Behind the deck's rear fold an indoor robot base slopes down at 25 degrees for 77 mm, and a panel there must carry the controls and cover an opening that runs from 14 to 67.5 mm below the fold and up to 80 mm either side of the centre line, narrowing between 42 and 57 mm to 61 mm either side; 300 a year, with drips from above. M4 nuts wait in the slope at 9 mm, 92 mm either side, and at 68 mm, 67 mm either side. It carries a stop button, a rotary switch and an outlet with 16 mm barrels flattened to 14 mm, a 24 mm key switch with four M2.5 screws at 19 × 24 mm, a voltmeter with a 12 × 44 mm face and 2.2 mm tapping screws 58 mm apart, and a charging socket with a 16 × 24 mm body and M3 screws 40 mm apart.

Everything here is a hole in a flat plate, so it is 1.5 mm DC01, laser cut without a bend and powder coated. The outline reaches 11.5 mm above the opening and 8 mm below it. That alone wouldn't keep drips out: the upper edge faces the water that runs down the slope, which would creep under the plate and into the opening. So once the panel is screwed down, it gets a 3 mm bead of neutral silicone against its upper edge and both sides, with the foot left open to drain. Voltmeter and key switch go in from behind and leave gaps of 0.2 and 0.15 mm round them, so they are bedded in silicone too, which also closes their screw holes. The key switch's flange laps its hole by only 0.35 mm above and below, so a 2 mm bead runs along those two edges behind the plate. The other four go in from outside, and water can creep under their rims as it does under the plate, so each sits on a bed of silicone there. The screws of the panel and the charging socket get a dab of it under their heads. Whenever the panel comes off, its bead has to be cut and laid anew.

The stop button sits in the middle of the upper row, where a hand finds it first, with the key switch and the charging socket 50 mm to either side. The voltmeter lies below it, between outlet and rotary switch. Rows at 29 and 55 mm below the fold leave more than 6 mm of steel between the holes of one device and those of the next.

The three barrel holes are 16.3 mm with flats 14.3 mm apart, so a switch cannot turn when its nut is tightened or its knob is used. The socket's screws get 4.2 mm holes for M3 clinch nuts, so no loose nut has to be held there.

The part in CadQuery (millimetres):

```python
"""Tail panel."""

import cadquery as cq

SIDES = (1, -1)  # across: right, left; down the slope: lower, upper
SHEET = 1.5
CLEAR = {2.2: 2.6, 2.5: 2.9, 3: 3.4, 4: 4.5, 5: 5.5, 6: 6.6, 8: 9}
CLINCH = {3: (4.2, 6.3, 1.5), 4: (5.4, 7.9, 2), 5: (6.4, 8.7, 2), 6: (8.7, 11, 4)}  # hole, body, height
PANEL_HOLES = [(u, s * v) for u, v in ((9, 92), (68, 67)) for s in SIDES]  # down the slope, across (right is plus)
STOP_AT, KEY_AT, CHARGE_AT = (29, 0), (29, -50), (29, 50)
METER_AT, OUTLET_AT, KNOB_AT = (55, 0), (55, -50), (55, 50)
KEY_SWITCH_D = 24
KEY_HOLES = [(a * 19 / 2, b * 24 / 2) for a in SIDES for b in SIDES]
BARREL_D, BARREL_FLATS, METER_FACE, METER_PITCH, CHARGE_BODY, CHARGE_PITCH = 16, 14, (12, 44), 58, (16, 24), 40


def barrels(places, play=0.0):
    flats = cq.Workplane("XY").pushPoints(places).rect(BARREL_FLATS + play, 2 * BARREL_D).extrude(-SHEET)
    return cq.Workplane("XY").pushPoints(places).circle((BARREL_D + play) / 2).extrude(-SHEET).intersect(flats)


# silicone seals the upper edge and both sides to the deck; the foot stays open to drain
panel = (
    cq.Workplane("XY")
    .polyline([(2.5, 98), (23, 104), (75.5, 72), (75.5, -72), (23, -104), (2.5, -98)])
    .close()
    .extrude(-SHEET)
    .edges("|Z and (<X or >X)")
    .fillet(3)
    .edges("|Z and (<Y or >Y)")
    .fillet(8)
)
panel = panel.pushPoints(PANEL_HOLES).hole(CLEAR[4])
# flats keep the barrels from turning
panel = panel.cut(barrels([STOP_AT, OUTLET_AT, KNOB_AT], 0.3))
panel = (
    panel.pushPoints([KEY_AT])
    .hole(KEY_SWITCH_D + 0.3)
    .pushPoints([(KEY_AT[0] + x, KEY_AT[1] + y) for x, y in KEY_HOLES])
    .hole(CLEAR[2.5])
    .pushPoints([(METER_AT[0], a * METER_PITCH / 2) for a in SIDES])
    .hole(CLEAR[2.2])
    .pushPoints([(CHARGE_AT[0], CHARGE_AT[1] + a * CHARGE_PITCH / 2) for a in SIDES])
    .hole(CLINCH[3][0])
)
for at, (long, wide) in ((METER_AT, METER_FACE), (CHARGE_AT, CHARGE_BODY)):
    panel = panel.pushPoints([at]).rect(long + 0.4, wide + 0.4).cutThruAll()

result = panel
```
